A small humanoid's trunk is a box of two upright walls, and this piece closes its top and carries the turning head. Take the middle of the box at the walls' top edges as datum (x sideways, y back, z up, in mm): the walls lie from y ±19 to ±20.5, and their side flanges have inner faces at x ±61.5 with 2.6 holes for M2 screws at y ±11, z -5.2; a chest shield's inner face is at y -32.5 and slopes back at 45 degrees from x ±50, and a rear hood begins at y 21. The head weighs 55 g and stands on a ring of 20 at x 0, y 4, held by four M2 screws from below on a circle of 14, with an 8 mm way to its centre screw; it can twist with 1.47 N m about the vertical, and 500 decks are needed yearly.

The screws at the sides come from outside, where no nut could be held once the box is shut. The deck therefore has two skirts with tapped holes, in 2 mm 5052-H32, which gives five turns of M2 thread. They are drilled and tapped after bending, so the bends' scatter does not move them.

The skirts stand 0.3 inside each flange and the top lies 0.3 over the walls, for paint and bends. The head's 1.47 N m reaches the skirts as 1.47 / 0.122 = 12 N a side, which is little for two screws.

Between the skirts the top widens to cover both walls, up to 0.5 from the chest shield, with its front corners bevelled to follow the slope. This wide part ends 1.5 inside the bends, so that they fold cleanly. Two of the four ring holes are 2.3 instead of 2.4 and locate the head.

CAD program (build123d, mm):

```python
"""Deck. x and y are the brief's; z counts from 94.2 below the walls' top edges."""

from build123d import *

T = 1.5
THICK = 2  # takes the M2 threads at the sides
CORNER = 1.5
M2 = 2
M2_HOLE = 2.4
M2_FIT = 2.3  # ISO 273 fine once it is coated: two screws in such holes locate and clock a joint, and their shanks back up its clamping
CENTRE_HOLE = 8  # the way to the head's centre screw
PITCH = 7  # radius of the head's screw circle
DIAMOND = [(PITCH, 0), (0, PITCH), (-PITCH, 0), (0, -PITCH)]
FACE = 19  # middle of the box to the inside of either wall; also half a shoulder servo's case, along its shaft
DISC = 25  # middle of a shoulder servo to the outer face of the disc on its shaft
YOKE = 23.5  # from that disc out to the axis at SHOULDER_X, about which the arm lifts sideways
SHOULDER_X = 91
SIDE = SHOULDER_X - YOKE - DISC + FACE  # inner faces of the walls' flanges, which lie on the shoulder servos
FRAME = FACE + T
DECK_Z, DECK_HALF, DECK_SKIRT = 96.5, 17, 11
DECK_SCREW_Y, DECK_SCREW_Z = 11, 89
DECK_PLAY = 0.3  # at each skirt and over the walls' top edges, for the coat and the bends
HEAD_Y = 4
CHEST_POST = 12
CHEST_Y = FRAME + CHEST_POST + T
CHEST_HALF = 51
COVER_GAP = 0.5


def bent_section(plane, outside, t=T, inner=None):
    """Section of a bent sheet, from the corners of its outer face, which turn left."""
    outer = (inner or t) + t
    points = [Vector(*p) for p in outside]
    normals = [(b - a).normalized().rotate(Axis.Z, 90) for a, b in zip(points, points[1:])]
    with BuildSketch(plane) as section:
        with BuildLine():
            for radius in (outer, outer - t):
                here = points[0] + normals[0] * (outer - radius)
                for corner, m, n in zip(points[1:], normals, normals[1:]):
                    centre = corner + (m + n) * (outer / (1 + m.dot(n)))
                    Line(here, centre - m * radius)
                    here = ThreePointArc(*(centre - v * radius for v in (m, (m + n).normalized(), n))) @ 1
                Line(here, points[-1] + normals[-1] * (outer - radius))
            for end in (0, -1):
                Line(points[end], points[end] + normals[end] * t)
        make_face()
    return section.sketch


def mirrored(half):
    """A whole outline from its right half, listed from below."""
    return [*half, *((-x, y) for x, y in reversed(half))]


def corners(part, where, t=T):
    """The edges across the sheet's thickness whose middle passes the test."""
    return [e for e in part.edges().filter_by(GeomType.LINE) if abs(e.length - t) < 0.01 and where(e.center())]


def screw_circle():
    """The holes under the head, round its axis; the two on y locate it."""
    with BuildSketch() as holes:
        Circle(CENTRE_HOLE / 2)
        for x, y in DIAMOND:
            with Locations((x, y)):
                Circle((M2_FIT if y else M2_HOLE) / 2)
    return holes.sketch


skirt = SIDE - DECK_PLAY
low, half, nose = DECK_Z - DECK_SKIRT, skirt - 2 * THICK - T, CHEST_Y - T - COVER_GAP
bevel = half - (CHEST_HALF - T)  # follows the chest shield's slope
with BuildPart() as deck:
    extrude(bent_section(Plane.XZ, [(skirt, low), (skirt, DECK_Z), (-skirt, DECK_Z), (-skirt, low)], THICK), amount=DECK_HALF, both=True)
    fillet(corners(deck.part, lambda p: p.Z < low + 0.1, THICK), CORNER)
    with BuildSketch(Plane.XY.offset(DECK_Z)):
        Polygon(*mirrored([(half - bevel, -nose), (half, bevel - nose), (half, FRAME)]), align=None)
    extrude(amount=-THICK)
    with BuildSketch(Plane.XY.offset(DECK_Z)):
        with Locations((0, HEAD_Y)):
            add(screw_circle())
    extrude(amount=-THICK, mode=Mode.SUBTRACT)
    with BuildSketch(Plane.YZ):
        with Locations((-DECK_SCREW_Y, DECK_SCREW_Z), (DECK_SCREW_Y, DECK_SCREW_Z)):
            Circle(M2 / 2)  # tapped M2
    extrude(amount=SIDE, both=True, mode=Mode.SUBTRACT)

result = deck.part
```
